Two hinge pins hold the conveyor deck of a carrier to its lift. Each goes in from the side through a 30 mm hole in a steel beam, and something must keep it there. Take the hole's centre as datum. The pin's end is 28 mm across and stops 0.2 mm inside the beam's outer face. The face is flat from 29 mm above the centre to 40 mm below. It has M5 threads 24 mm to each side, 6 mm deep. When the vehicle sways, the deck can push a pin outward with about 350 N. Fitters take the pins out to lift the deck off, so the cover must come away with a hand tool. The place is dry but open to dust. That makes 120 a year.

A flat plate is enough: 64 × 36 × 3 mm in S235, cut by laser and zinc plated. It closes the 30 mm hole with 3 mm of overlap above and below, and keeps dust off the pin.

Treated as a strip on two screws 48 mm apart, it sees 350 × 48 / 4 = 4.2 N m under the push. Over 54 mm³ that is 78 MPa, well within S235.

The two 5.5 mm holes leave the M5 screws some play. The corners are rounded to 6 mm. It is the same upside down, and fits either side of the vehicle.

The model, in FreeCAD:

```python
"""Pin cover."""

import FreeCAD as App
import Part
from FreeCAD import Vector

SIDES = (-1, 1)
CLEAR = {3: 3.4, 4: 4.5, 5: 5.5, 6: 6.6, 8: 9, 12: 13.5}  # ISO 273 clearance holes
PIN_COVER = (64, 36, 3)
PIN_COVER_SCREW = 24

length, width, thickness = PIN_COVER
plate = Part.makeBox(length, width, thickness, Vector(-length / 2, -width / 2, 0))
corners = [
    e
    for e in plate.Edges
    if abs(e.Vertexes[0].Z - e.Vertexes[-1].Z) > thickness / 2
]
plate = plate.makeFillet(6, corners)

holes = [
    Part.makeCylinder(CLEAR[5] / 2, thickness + 2, Vector(s * PIN_COVER_SCREW, 0, -1))
    for s in SIDES
]

result = plate.cut(holes)
Part.show(result)
```
